- Tool half of a robot coupling; it also hangs the tool in a parking fork.
- Datum: axis, underside on the tool plate.
- Plate: Ø6 dowels at y = ±25, standing 12 up; M5×30 screws on a 53 circle at 45°, 7 into the plate.
- Robot half, from above: Ø31.5 boss. Its lock needs Ø40 of room and pulls up on a pressed steel ring, Ø38.07 × 4.5. Two pressed bushes, Ø8.03 × 6, at y = ±25. Air on a 52 circle, 20° either side of the axes.
- Fork, 6 thick: lugs 8 × 3.8 at x = ±15, 29.2 from the axis. The tool enters along x lifted 9, drops at x = -8, slides to 0. Ø3 ball plungers hold it. A Ø4 sensor in the fork faces the parked tool's +y side at x = 4, 26 up.
- Attachments at x = ±29: M5 pairs 16 apart, 5.5 up; they reach 11.5 up.
- 21 N parked; 0 to 40 °C; light. 300 a year.

The parking path sets the height: 9 mm of lift, 6 mm of fork, 2.5 mm of air and 11.5 mm of attachments make 29 mm.

Low mass asks for aluminium. 6061-T6 is chosen because it doesn't crack under the steady stress round pressed-in steel. The body is turned from bar, then milled on its top and four sides.

The ring's seat opens downward and ends at a 3 mm lip, so the lock's pull drives the ring home. The bushes sit in the mouths of the dowel holes, and one axis serves both.

Each parking side is cut back to 29 mm, under a ledge 1.7 mm thick. Two hooks leave slots 4.0 mm high for the 3.8 mm lugs, and a 30° ramp on each finger leads the lug in.

Six Ø3 passages run down to M5 side ports; the two holes above the +x threads are blind. The screws' Ø10 counterbores keep 2.5 mm of wall to the ring's seat.

The model, in build123d:

```python
"""Coupling body."""

import math
from build123d import *

def polar(radius, degrees, about=(0, 0)):
    return (about[0] + radius * math.cos(math.radians(degrees)), about[1] + radius * math.sin(math.radians(degrees)))


SIDES = (1, -1)
EDGE = 0.4  # chamfer of milled edges
CLEAR = {3: 3.4, 5: 5.5, 6: 6.6}  # clearance holes
CORE = {2.5: 2.05, 3: 2.5, 5: 4.2, 20: 18.5}  # tap drills
POINT_ANGLE = 140  # of blind holes
COUPLING_H = 29
RIM_D, RIM_FLATS, RIM_CONE = 75, 63, 3
FOOT_D, FOOT_FLATS, FOOT_H = 63, 58, 12
MOUTH_D, LIP_D, LIP_H = 35.5, 31.8, 3
CHAMBER_D, CHAMBER_H = 40, 20  # room for the lock under the ring
DOWEL_CIRCLE = 50  # the circle of ISO 9409-1-50, for the dowels and the robot half's pins
BOLT_CIRCLE = 53  # the M5 threads stand midway between the tool plate's inner and outer counterbores, with a wall to each
BOLTS = [polar(BOLT_CIRCLE / 2, 45 + 90 * k) for k in range(4)]
DOWELS = [(0, side * DOWEL_CIRCLE / 2) for side in SIDES]
BOLT_BORE_D, BOLT_BORE_H = 10, 6
DOWEL_D = 6
SLIP_OVER = 0.03
AIR_CIRCLE, AIR_ANGLE, AIR_MOUTH_D = 52, 20, 4.2
AIR_MOUTH_H, AIR_D, AIR_DEPTH = 5, 3, 22.5  # passage down to the port
FACE_HOLES = [polar(AIR_CIRCLE / 2, 90 * k + side * AIR_ANGLE) for k in range(4) for side in SIDES]
AIR_HOLES = FACE_HOLES[2:]  # six passages, one for each M5 port at -x and ±y; the two holes over the +x threads are blind
PORT_PITCH, PORT_Z = 16, 5.5  # M5, a pair in each flat of the foot
PORT_THREAD_L, PORT_DEPTH = 7.8, 9
SECURING_AT, SECURING_D = (-28.5, -15.8), 4.2
SECURING_H = 5
SIDE_HOLE_X, SIDE_HOLE_Z, SIDE_HOLE_D = 4.5, 25.3, 1.5  # in the side that faces the fork's sensor
SIDE_HOLE_H = 2
RING_D = 38
BUSH_D = 8
BUSH_H = 6
TAB_PITCH = 30
HOOKS = [-TAB_PITCH / 2, TAB_PITCH / 2]
LEDGE_H, TRACK_H, FINGER_H, LUG_H = 1.7, 9, 2.3, 3.8
LUG_PLAY, FINGER_RAMP = 0.2, 30  # each finger rises to just under its lug, and keeps the parked tool level within 0.4 degrees
SLOT_H = LUG_H + LUG_PLAY
SLOT_BACK, FINGER_TIP = 4.7, 3  # from the hook's plunger
GATE_X, GATE_R, GATE_LEAD = -2.5, 2.2, 2  # wall of the gap through which a lug rises
SLOT_TOP = COUPLING_H - LEDGE_H
SLOT_Z = SLOT_TOP - SLOT_H / 2
HOOK_Z = COUPLING_H - TRACK_H
PLUNGER_D = 3
PLUNGER_COLLAR_H = 0.6
PLUNGER_SPOT_D = 3.6
PLUNGER_HOLE_H = 4.8


def turned(points):
    """A half section, (radius, z), to revolve about z."""
    with BuildSketch(Plane.XZ) as section:
        with BuildLine():
            Polyline(*points, close=True)
        make_face()
    return section.sketch


def point_h(d):
    return d / 2 / math.tan(math.radians(POINT_ANGLE / 2))


def blind_hole(d, depth, thread_d=None, thread_l=0):
    """A drilled hole from z = 0 down, with its point and its thread."""
    mouth = [(thread_d / 2, 0), (thread_d / 2, -thread_l), (d / 2, -thread_l)] if thread_d else [(d / 2, 0)]
    with BuildPart() as hole:
        revolve(turned([(0, 0), *mouth, (d / 2, -depth), (0, -depth - point_h(d))]), Axis.Z)
    return hole.part


def flat_plane(degrees, across_flats, along=0, z=0):
    """A plane on one flat of the coupling, its normal outward."""
    normal, tangent = Vector(*polar(1, degrees)), Vector(*polar(1, degrees + 90))
    return Plane(normal * across_flats / 2 + tangent * along + Vector(0, 0, z), x_dir=tangent, z_dir=normal)


PORTS = {a: [flat_plane(a, FOOT_FLATS, side * PORT_PITCH / 2, PORT_Z) for side in SIDES] for a in (0, 90, 180, 270)}
PLUNGERS = [flat_plane(a, FOOT_FLATS, x, SLOT_Z) for a in (90, 270) for x in HOOKS]


def coupling_outside():
    """Foot and rim, from the underside up."""
    return [(FOOT_D / 2 - EDGE, 0), (FOOT_D / 2, EDGE), (FOOT_D / 2, FOOT_H), (RIM_D / 2 - RIM_CONE, FOOT_H), (RIM_D / 2, FOOT_H + RIM_CONE), (RIM_D / 2, COUPLING_H)]


def coupling_inside():
    """Chamber, ring seat, lip and mouth, from the underside up."""
    seat_top = COUPLING_H - LIP_H
    return [(CHAMBER_D / 2 + 1, 0), (CHAMBER_D / 2, 1), (CHAMBER_D / 2, CHAMBER_H), (RING_D / 2, CHAMBER_H + 1), (RING_D / 2, seat_top),
            (LIP_D / 2, seat_top), (LIP_D / 2, seat_top + 0.5), (MOUTH_D / 2, COUPLING_H)]


def rim_outline():
    with BuildSketch() as rim:
        Circle(RIM_D / 2)
        Rectangle(RIM_FLATS, RIM_FLATS, mode=Mode.INTERSECT)
    return rim.sketch


def track_outline():
    """The recess in a side of the coupling, in (x, z)."""
    far, slot_floor, tip_r = RIM_D / 2, SLOT_TOP - SLOT_H, FINGER_H / 2
    with BuildSketch() as track:
        with BuildLine():
            ends = [(x - SLOT_BACK + SLOT_H / 2, x + FINGER_TIP - tip_r) for x in HOOKS]
            for x, (back, tip) in zip(HOOKS, ends):
                ramp_x, ramp_z = polar(tip_r, 90 - FINGER_RAMP, (tip, HOOK_Z + tip_r))
                crest = ramp_x - (slot_floor - ramp_z) / math.tan(math.radians(FINGER_RAMP))
                ThreePointArc((tip, HOOK_Z), (x + FINGER_TIP, HOOK_Z + tip_r), (ramp_x, ramp_z))
                Polyline((ramp_x, ramp_z), (crest, slot_floor), (back, slot_floor))
                ThreePointArc((back, slot_floor), (x - SLOT_BACK, SLOT_Z), (back, SLOT_TOP))
            Line((ends[0][0], SLOT_TOP), (GATE_X - GATE_R, SLOT_TOP))
            RadiusArc((GATE_X - GATE_R, SLOT_TOP), (GATE_X, SLOT_TOP - GATE_R), GATE_R)
            Polyline((GATE_X, SLOT_TOP - GATE_R), (GATE_X, HOOK_Z + GATE_LEAD), (GATE_X + GATE_LEAD, HOOK_Z), (ends[1][1], HOOK_Z))
            Polyline((ends[1][0], SLOT_TOP), (far, SLOT_TOP), (far, 0), (-far, 0), (-far, HOOK_Z), (ends[0][1], HOOK_Z))
        make_face()
    return track.sketch


with BuildPart() as body:
    revolve(turned(coupling_outside() + coupling_inside()[::-1]), Axis.Z)
    extrude(rim_outline(), amount=COUPLING_H, mode=Mode.INTERSECT)
    chamfer(body.faces().sort_by(Axis.Z)[-1].outer_wire().edges(), EDGE)
    # flats of the foot for the attachments at x = ±29
    with Locations(*[(side * (FOOT_FLATS + RIM_D) / 2, 0, FOOT_H / 2) for side in SIDES]):
        Box(RIM_D, RIM_D, FOOT_H, mode=Mode.SUBTRACT)
    # parking tracks
    for side in SIDES:
        extrude(Plane.XZ.offset(side * FOOT_FLATS / 2) * track_outline(), amount=RIM_D, dir=(0, -side, 0), mode=Mode.SUBTRACT)
    with Locations(*PLUNGERS):
        CounterBoreHole(PLUNGER_D / 2, PLUNGER_SPOT_D / 2, PLUNGER_COLLAR_H, PLUNGER_HOLE_H)
    with Locations(*[port for pair in PORTS.values() for port in pair]):
        add(blind_hole(CORE[5], PORT_DEPTH, 5, PORT_THREAD_L), mode=Mode.SUBTRACT)
    with Locations(flat_plane(90, RIM_FLATS, -SIDE_HOLE_X, SIDE_HOLE_Z)):
        add(blind_hole(SIDE_HOLE_D, SIDE_HOLE_H), mode=Mode.SUBTRACT)
    # mating face
    with Locations((0, 0, COUPLING_H)):
        with Locations(*BOLTS):
            CounterBoreHole(CLEAR[5] / 2, BOLT_BORE_D / 2, BOLT_BORE_H)
        with Locations(*DOWELS):
            CounterBoreHole((DOWEL_D + SLIP_OVER) / 2, BUSH_D / 2, BUSH_H)
        with Locations(*FACE_HOLES):
            add(blind_hole(AIR_MOUTH_D, AIR_MOUTH_H), mode=Mode.SUBTRACT)
        with Locations(*AIR_HOLES):
            add(blind_hole(AIR_D, AIR_DEPTH), mode=Mode.SUBTRACT)
        with Locations(SECURING_AT):
            add(blind_hole(SECURING_D, SECURING_H), mode=Mode.SUBTRACT)

result = body.part
```
